Thin plastic wing skins, 0.8 mm above and 0.75 below, buckle between ribs unless something ties them together. This member does so along one line of a drone's outer wing, with similar members about 45 mm to each side. It runs square to the ribs, from the outer face of the root rib to the inner face of a rib 296 mm further out. The skins' inner faces are about 25 mm apart at the root and 26 mm at the far end, gently curved. Between them, 146 mm out from the middle of the root rib, it crosses a 3 mm rib that has a notch 2.2 mm wide and 4 mm deep in its top edge. It goes in from above before the upper skin is closed. Two are used in each of 100 aircraft a year.

The job is to keep two skins apart and in line, with very little load. A full-depth web of 2 mm plywood does it, glued along both edges; the laser follows the skins' slight curve exactly.

Where it crosses the middle rib, the two halve into each other. The rib is notched from above, so this piece has a slot from below, 3.2 mm wide, that leaves about 4 mm at the top. It drops in from above, and the joint sets its middle but not its direction: 0.2 mm of play in a notch only 3 mm long lets the ends swing nearly 10 mm fore or aft, where the web would no longer fit the skins. So it is set with a square against the middle rib, and held there until the glue at its ends has set.

The edges stay slightly short of the skins to leave room for glue, with more below, where the lower skin closes on it.

Most of the web does nothing, so six windows, three on each side of the rib, take it out. They are 35 to 38 mm long and leave about 5 mm at each skin and some 10 mm between them.

The part in build123d (millimetres):

```python
"""Pin stringer."""

import math
from build123d import *

THIN_PLY, PLY, THICK_PLY = 2, 3, 4
PLAY = 0.2  # of a tab in its slot
SEAM_Y = 574
FLAT_Y = 135  # the chord is constant over the pod
LEADING_X, LEADING_SWEEP = -90, 0.142  # where the edge would meet the centre line, and mm aft for each mm of span
TRAILING_X, TRAILING_SWEEP = 276, 0.03
WING_FOIL = (0.128, 0.038)  # thickness and camber as shares of the chord
EDGE = 1.2  # half the thickness of a trailing edge
CENTRE_SKIN, OUTER_SKIN = {1: 1.0, -1: 0.8}, {1: 0.8, -1: 0.75}  # above and below the chord; lift compresses the upper skins, so they are thicker
SKIN_GLUE = 0.12  # from a skin to the edge of a rib, a stringer or a frame
HUMP, HUMP_FROM = 17, 0.81  # the trailing edge rises into the rear deck, from this share of the chord on
SPAR = (112, 12, 28, 25)  # x, z, outside, bore
OUTER_SPAR = (52, 18, 16)  # behind the leading edge, outside, bore
CENTRE_RIBS = {"Hatch": 90, "Inner pod": 110.5, "Outer pod": 129.5, "Middle": 372, "Inner boom": 538.5, "Outer boom": 557.5, "Seam": 572.5}
OUTER_RIBS = {"Root": 576.1, "Joiner": 722, "Inner aileron": 875, "Inner servo": 1140, "Outer servo": 1300, "Tip": 1532}
INNER_HATCH_RIB = 70  # the front posts stand between two hatch ribs
BEHIND_SPAR = SPAR[0] + (SPAR[2] + THIN_PLY) / 2 + 0.1
AHEAD_OF_SPAR = LEADING_X + OUTER_SPAR[0] - (OUTER_SPAR[1] + THIN_PLY) / 2 - 0.2
CENTRE_STRINGERS = {**{name: [(x, -CENTRE_RIBS["Seam"]), (x, CENTRE_RIBS["Seam"])] for name, x in (("Nose", 18), ("Trailing", 236))},
                    **{name: [(x, CENTRE_RIBS["Outer pod"]), (x, CENTRE_RIBS["Inner boom"])] for name, x in (("Front", 70), ("Spar", BEHIND_SPAR), ("Rear", 184))}}
OUTER_STRINGERS = {"Leading": [(AHEAD_OF_SPAR + LEADING_SWEEP * y, y) for y in (OUTER_RIBS["Root"], OUTER_RIBS["Tip"])],
                   **{name: [(x0, OUTER_RIBS[first]), (x1, OUTER_RIBS[last])] for name, x0, first, x1, last in (
                       ("Joiner", 80, "Root", 97.5, "Inner aileron"), ("Lock", 155, "Root", 146, "Inner aileron"), ("Pin", 196, "Root", 196, "Inner aileron"), ("Root", 240, "Root", 240, "Inner aileron"),
                       ("Servo", 127, "Inner aileron", 160, "Outer servo"), ("Aileron", 183, "Inner aileron", 198, "Inner servo"), ("Tip", 192, "Outer servo", 212, "Tip"))}}
STRINGERS = CENTRE_STRINGERS | OUTER_STRINGERS
STRINGER_GLUE, EVEN_STRINGERS = 0.04, ("Spar", "Trailing")  # more room below, for glue and the formed skin's scatter; on all but these it doubles toward the seam
LAP, STRINGER_FLANGE, STRINGER_PITCH = 4, 5, 50  # depth of a rib's notch; what a window leaves at each skin, and from window to window


def cos(angle):
    return math.cos(math.radians(angle))


def tan(angle):
    return math.tan(math.radians(angle))


def slope(rise, run):
    return math.degrees(math.atan2(rise, run))


def closed(curve, *corners):
    """A wire from a curve and the corners that lead from its end back to its start."""
    stops = [curve @ 1, *map(Vector, corners), curve @ 0]
    return Wire([curve, *(Edge.make_line(a, b) for a, b in zip(stops, stops[1:]))])


def spline(points):
    return Edge.make_spline([Vector(p) for p in points], parameters=list(range(len(points))))


class Foil:
    """One aerofoil section. side is 1 above the chord and -1 below it; heights count away from the chord."""

    def __init__(self, nose, chord, shape, skin, depth=None, hump=0):
        self.nose, self.chord, self.shape, self.skin, self.depth, self.hump = nose, chord, shape, skin, depth or chord, hump
        self.tail = nose + chord
        self.rib_inset = (skin[1] + SKIN_GLUE, skin[-1] - skin[1])  # from the outside to a rib's edge, and how much more below

    def height(self, x, side):
        s, (thick, camber) = max((x - self.nose) / self.chord, 0), self.shape
        half = 5 * thick * (0.2969 * math.sqrt(s) - 0.126 * s - 0.3516 * s**2 + 0.2843 * s**3 - 0.1036 * s**4)  # NACA four-digit
        mean = camber * ((0.8 * s - s * s) / 0.16 if s < 0.4 else (0.2 + 0.8 * s - s * s) / 0.36)
        hump = self.hump * (max(s - HUMP_FROM, 0) / (1 - HUMP_FROM)) ** 1.7 * (side > 0)
        return self.depth * (half + side * mean) + EDGE * math.sqrt(s) + hump

    def under(self, t, side, wall):
        """The point that lies wall under the surface; t runs from 0 at the nose to 1 at the tail."""
        x, x2 = (self.nose + self.chord * v * v for v in (t, t + 1e-5))
        way = Vector(x2 - x, self.height(x2, side) - self.height(x, side)).normalized()
        return x + wall * way.Y, self.height(x, side) - wall * way.X

    def points(self, side, wall=0, end=None, count=20, more=0):
        first = next(k / 200 for k in range(200) if self.under((k + 1) / 200, side, wall)[1] > 0)
        last = math.sqrt(((end or self.tail - wall) - self.nose) / self.chord)
        return [self.under(first + (last - first) * k / count, side, wall + more * (1 if k > 5 else 0.66 if k else 0)) for k in range(count + 1)]

    def half(self, y, side, wall=0, skirt=0):
        """The outline on one side of the chord, with a skirt that flares out beyond it."""
        points = [(x, y, side * z) for x, z in self.points(side, wall)]
        if wall > 0:
            points[0] = (points[0][0], y, -0.2 * side)
        (x0, _, _), (x1, _, z1) = points[0], points[-1]
        corners = [(x1 + 0.05 * (abs(z1) + skirt), y, -side * skirt), (x0 - 0.05 * skirt, y, -side * skirt)]
        return closed(spline(points), *corners[:1 + bool(skirt)])

    def whole(self, wall=0, more=0, end=None, y=0, lean=0):
        """The whole outline; with a wall it ends square where it has become thin. more is added to the wall below, toward the tail, and lean shears it for a mitre."""
        end = end or next(x for x in range(round(self.tail), 0, -1) if self.height(x, 1) + self.height(x, -1) > 2 * wall + more + 2.3)
        upper, lower = ([(x, side * z) for x, z in self.points(side, wall, end, 14, more * (side < 0))] for side in (1, -1))
        return closed(spline([(x, y + lean * z, z) for x, z in upper[:0:-1] + lower]))

    def middle(self, x):
        return (self.height(x, 1) - self.height(x, -1)) / 2

    def lining(self, x, side, more=0):
        """The z up or down to which a stringer or a strip reaches; more is added to the inset below."""
        rise = self.height(x + 0.5, side) - self.height(x - 0.5, side)
        return side * (self.height(x, side) - (self.skin[side] + SKIN_GLUE + more * (side < 0)) * math.hypot(1, rise))


def wing(y, rake=0, thin=1):
    flat = max(abs(y), FLAT_Y)
    nose, tail = LEADING_X + LEADING_SWEEP * flat, TRAILING_X + TRAILING_SWEEP * flat
    return Foil(nose + rake, tail - nose - rake, WING_FOIL, CENTRE_SKIN if flat <= SEAM_Y else OUTER_SKIN, (tail - nose) * thin, HUMP * max(1 - (y / FLAT_Y) ** 2, 0))


def steps(a, b, count):
    return [a + (b - a) * k / count for k in range(count + 1)]


def flat_of(wire, plane):
    """A wire that lies in the plane, as a face for a sketch on it."""
    face = Face(plane.to_local_coords(wire))
    return face if face.normal_at().Z > 0 else -face


def between(there, back):
    """The face between two curves that run opposite ways."""
    return flat_of(Wire([there, Edge.make_line(there @ 1, back @ 0), back, Edge.make_line(back @ 1, there @ 0)]), Plane.XY)


def stringer_x(name, y):
    (x0, y0), (x1, y1) = STRINGERS[name]
    return x0 + (x1 - x0) * (y - y0) / (y1 - y0)


def stringer_lean(name):
    return slope(stringer_x(name, 1) - stringer_x(name, 0), 1)


def crosses(name, y):
    return STRINGERS[name][0][1] < y < STRINGERS[name][1][1]


def lap_floor(name, y):
    return wing(max(abs(y), FLAT_Y)).lining(stringer_x(name, y), 1) - LAP


RIB_PLY = {**{side * y: PLY for y in CENTRE_RIBS.values() for side in (1, -1)}, **{y: PLY for y in OUTER_RIBS.values()},
           **{side * y: THICK_PLY for y in (INNER_HATCH_RIB, CENTRE_RIBS["Hatch"]) for side in (1, -1)}}
name = "Pin"

(_, y0), (_, y1), lean = *STRINGERS[name], stringer_lean(name)
along, skew = lambda y: (y - y0) / cos(lean), THIN_PLY * abs(tan(lean))
near, far = (y1, max(y0, FLAT_Y)) if name in CENTRE_STRINGERS else (y0, y1)
more = lambda y: STRINGER_GLUE * (1 + (name not in EVEN_STRINGERS) * (max(abs(y), FLAT_Y) - far) / (near - far))
edge = lambda y, side: min((wing(y).lining(stringer_x(name, y) + way * THIN_PLY / 2, side, more(y)) for way in (1, -1)), key=lambda z: side * z)
crossed, end = sorted(y for y in RIB_PLY if crosses(name, y)), (PLY + skew + 0.1) / 2
kinks = [y0 + end, *(y for y in (-FLAT_Y, FLAT_Y) if y0 < 0), y1 - end]
with BuildPart() as part:
    with BuildSketch(Plane.XZ):
        for a, b in zip(kinks, kinks[1:]):
            add(between(*(spline([(along(y), edge(y, side)) for y in steps(a, b, 4)[::-side]]) for side in (-1, 1))))
        for y in crossed:
            with Locations((along(y), lap_floor(name, y) + 0.1)):
                Rectangle(RIB_PLY[y] / cos(lean) + skew + PLAY, 60, align=(Align.CENTER, Align.MAX), mode=Mode.SUBTRACT)
        for a, b in zip([y0, *crossed], [*crossed, y1]):
            stops = steps(a + STRINGER_FLANGE, b - STRINGER_FLANGE, round((b - a) / STRINGER_PITCH)) if b - a > STRINGER_PITCH else []
            for c, d in zip(stops, stops[1:]):
                top, bottom = min(edge(c, 1), edge(d, 1)), max(edge(c, -1), edge(d, -1))
                high = round(top - bottom) - 2 * STRINGER_FLANGE
                if high > STRINGER_FLANGE:
                    with Locations((along((c + d) / 2), (top + bottom) / 2)):
                        RectangleRounded(round(d - c) - 2 * STRINGER_FLANGE, high, min(high / 2 - 0.5, 6), mode=Mode.SUBTRACT)
    extrude(amount=THIN_PLY / 2, both=True)

result = part.part
```
